Turning this plug by a quarter opens, throttles or shuts one sample line, with no rubber, 15 N or less at the finger and no slipping from its setting; 12,000 are made a year. It works, lightly oiled, in a PP barrel 13 mm across and 11 long, crossed at mid-length by a vertical 2 mm way: the bore is 10.59 mm (±0.05) there, narrows toward the back by 0.02 per mm, is opened to about 11 mm from 2 mm in front of the way's axis, and ends behind in a 1 mm wall with a 9.85 mm hole. The barrel's front edge has two notches, each 140 degrees wide and 2.3 mm deep, centred straight above and below the plug's axis, for end stops, identical stopcocks stand 20 mm to either side, and the sample may be methanol or acetonitrile.

HDPE slides well on PP and stands the solvents. The mould opens along the plug's axis, so no seam crosses the sealing band. Two slides that close behind the band shape the neck and bead, and side pins core the way.

That band is 4 mm wide and 0.1 mm larger than the bore. With ±0.05 on each piece the fit runs from 0 to 0.2 mm: never loose, though a pair near 0 may leak and must be tested out. The plug is hollow beneath, about 1.5 mm thick, so it gives instead of jamming. At an estimated 1.5 MPa and an oiled friction of 0.06 it turns at 64 N mm, about 6 N on the lever; the tightest fit doubles that. A 3.8 mm bridge carries the 2 mm way across the hollow.

Two 50 degree lugs in the 140 degree notches leave 90 degrees of turn. A 10.5 mm bead snaps through the 9.85 mm hole and holds the plug in.

The lever lies in line with the way, so it shows the setting. At 13 mm long it clears the next plug's 11.5 mm boss by 1.25 mm.

The part in OpenSCAD (millimetres):

```openscad
// Stopcock plug, drawn shut: z runs along its axis from the middle of the way to the front, y points up in use.

$fn = 96;
eps = 0.01;

DRAFT = 1;  // of moulded plastics
ROOT_R = 0.4;
BARREL_D = 13;
BARREL_L = 11;
PLUG_D = 10.7;
PLUG_TAPER = 0.02;
WAY_D = 2;
END_PLAY = 0.15;
BAND_W = 4;
PLUG_TIGHT = 0.1;
CATCH_W = 1;
PLUG_NECK_D = 9.6;
BEAD_D = 10.5;
BEAD_LAND = 0.6;
BEAD_L = 1.8;
STOPS_AT = [20, 200];
STOP_ANGLE = 50;
STOP_H = 2.3;
BOSS_D = 11.5;
BOSS_OUT = 10.5;
HOLLOW_D = 6.5;
LEVER_L = 13;
LEVER_T = 3.6;
LEVER_R = 3;
// the plug is hollow under its band; a bridge carries the way across
TAIL_HOLLOW_D = 8;
BRIDGE_W = 3.8;
WEB_AT = 3;
WEB = 1;

shoulder = BARREL_L / 2 + END_PLAY;
tail = -shoulder - BEAD_L;
band = PLUG_D + PLUG_TIGHT - (BARREL_L + BAND_W) / 2 * PLUG_TAPER;
cone = BARREL_L / 2 - CATCH_W - END_PLAY - BAND_W / 2;
slope = tan(DRAFT);

// A moulded round that narrows from z = 0 up to z = h.
module drafted(d, h) {
    cylinder(h = h, r1 = d / 2, r2 = d / 2 - h * slope);
}

// A drafted hollow from its mouth at z0 to its floor at z1, rounded at the floor.
module hollow(d, z0, z1) {
    over = 1;  // past the mouth
    mouth = d / 2 + over * slope;
    floor_r = d / 2 - abs(z1 - z0) * slope;
    start = z0 - sign(z1 - z0) * over;
    rotate_extrude()
        intersection() {
            offset(r = ROOT_R) offset(delta = -ROOT_R)
                polygon([[-mouth, start], [mouth, start], [floor_r, z1], [-floor_r, z1]]);
            translate([0, min(start, z1) - 1])
                square([d, abs(z1 - start) + 2]);
        }
}

// The boss and its lever, with the corners between them filleted.
module lever() {
    h = BOSS_OUT - shoulder;
    fillet_y = LEVER_T / 2 + LEVER_R;
    fillet_x = -sqrt(pow(BOSS_D / 2 + LEVER_R, 2) - pow(fillet_y, 2));

    drafted(BOSS_D, h);
    hull()
        for (x = [-LEVER_L + LEVER_T / 2, -LEVER_T / 2])
            translate([x, 0, 0]) drafted(LEVER_T, h);
    difference() {
        linear_extrude(h)
            polygon([[0, 0], [fillet_x, fillet_y], [fillet_x, -fillet_y]]);
        for (side = [-1, 1])
            translate([fillet_x, side * fillet_y, -eps])
                cylinder(h = h + 2 * eps,
                         r1 = LEVER_R - eps * slope,
                         r2 = LEVER_R + (h + eps) * slope);
    }
}

// The turned outside, from the tail to the shoulder.
module body() {
    band_top = band / 2 + (shoulder + BAND_W / 2) * PLUG_TAPER / 2;
    rotate_extrude()
        polygon([
            [0, tail],
            [BEAD_D / 2 - (BEAD_L - BEAD_LAND) * tan(20), tail],  // lead-in
            [BEAD_D / 2, -shoulder - BEAD_LAND],
            [BEAD_D / 2, -shoulder],
            [PLUG_NECK_D / 2, -shoulder],
            [PLUG_NECK_D / 2, -BAND_W / 2 - cone],  // the band's lead-in
            [band / 2, -BAND_W / 2],  // the sealing band
            [band_top, shoulder],
            [band_top, shoulder + eps],
            [0, shoulder + eps]
        ]);
}

// The bridge: round about the way, drafted up into the web.
module bridge() {
    top = WEB_AT + WEB / 2;
    root = BRIDGE_W / 2 + top * slope;
    rotate([90, 0, 90])
        linear_extrude(TAIL_HOLLOW_D, center = true) {
            circle(d = BRIDGE_W);
            polygon([[-BRIDGE_W / 2, 0], [BRIDGE_W / 2, 0], [root, top], [-root, top]]);
        }
}

difference() {
    union() {
        difference() {
            union() {
                translate([0, 0, shoulder]) {
                    lever();
                    for (at = STOPS_AT)
                        rotate([0, 0, at])
                            rotate_extrude(angle = STOP_ANGLE)
                                translate([0, -STOP_H]) square([BARREL_D / 2, STOP_H]);
                }
                body();
            }
            hollow(HOLLOW_D, BOSS_OUT, WEB_AT + WEB);
            hollow(TAIL_HOLLOW_D, tail, WEB_AT);
        }
        bridge();
    }
    // in line with the lever
    rotate([0, 90, 0]) cylinder(h = BARREL_D, d = WAY_D, center = true);
}
```
